At the front of a cabinet there is a shallow open recess beside a door-sized cover. Please design its lining: it forms the back and both sides, and shuts off the space behind.

The opening is 142 mm wide, between a fixed post and an upright that can shift 0.5 mm until its screws are tight. It is 218 mm high between two plates. Both uprights have an 8 mm T-slot facing the recess, 20 mm behind the cabinet's front. M4 screws go into slot nuts there, 55 and 165 mm above the lower plate. On one side a 2 mm hinge leaf lies on top of the lining, under the same screws.

The recess should be at least 25 mm deep and start flush with the front. Only light things are put in it. Indoors, white, 1,500 a year.

One folded sheet makes back and sides without a joint. I cut it by laser from 1.5 mm DC01, bend it twice into a U, tumble off the sharp edges and coat it white. At 1,500 a year a press tool for two bends isn't worth having.

The back is 142 mm wide, the full opening. The legs spring in a little, and the loose upright takes up the coating. The legs are 32 mm deep, so the recess is 30.5 mm deep inside. Their front edges lie flush with the cabinet, and the slots fall 12 mm from the back, well clear of the 3 mm bends.

At 214 mm high it leaves 2 mm at each plate, so the plates never clamp it. Two Ø4.5 holes in each leg meet the slot nuts. The back has no holes: no cable or screw passes through it, and any hole would leave the space behind open there, which the brief rules out.

The part in OpenSCAD (millimetres):

```openscad
// Niche panel. z = 0 is the top of the lower plate; y = 0 is the rear face of the back, and y = 32 the cabinet's front.

$fn = 96;
eps = 0.01;

CLEAR_4 = 4.5;  // clearance hole for M4
CART_L = 680;
POST = 80;
PROFILE = 40;
SPAN_L = CART_L - 2 * POST;
LOWER_H = 218;
SHEET = 1.5;
MULLION_X = 98;
NICHE_DEPTH = 32;
LOWER_SCREW_Z = [55, 165];

NICHE_W = SPAN_L / 2 - MULLION_X - PROFILE / 2;

module rounded_rectangle(width, height, r) {
    offset(r = r)
        square([width - 2 * r, height - 2 * r], center = true);
}

// A bent U with its back on the x axis, drawn both ways along z.
module channel(width, depth, t, radius, length) {
    linear_extrude(length, center = true)
        intersection() {
            translate([0, depth])
                difference() {
                    rounded_rectangle(width, 2 * depth, radius + t);
                    rounded_rectangle(width - 2 * t, 2 * (depth - t), radius);
                }
            translate([-width / 2, 0])
                square([width, depth]);
        }
}

module folded_panel(width, depth, screw_depth) {
    difference() {
        translate([0, 0, LOWER_H / 2])
            channel(width, depth, SHEET, SHEET, LOWER_H - 4);
        for (z = LOWER_SCREW_Z)
            translate([0, screw_depth, z])
                rotate([0, 90, 0])
                    cylinder(d = CLEAR_4, h = width + 2 * eps, center = true);
    }
}

folded_panel(NICHE_W, NICHE_DEPTH, NICHE_DEPTH - PROFILE / 2);  // the back stays whole, to shut off the space behind
```
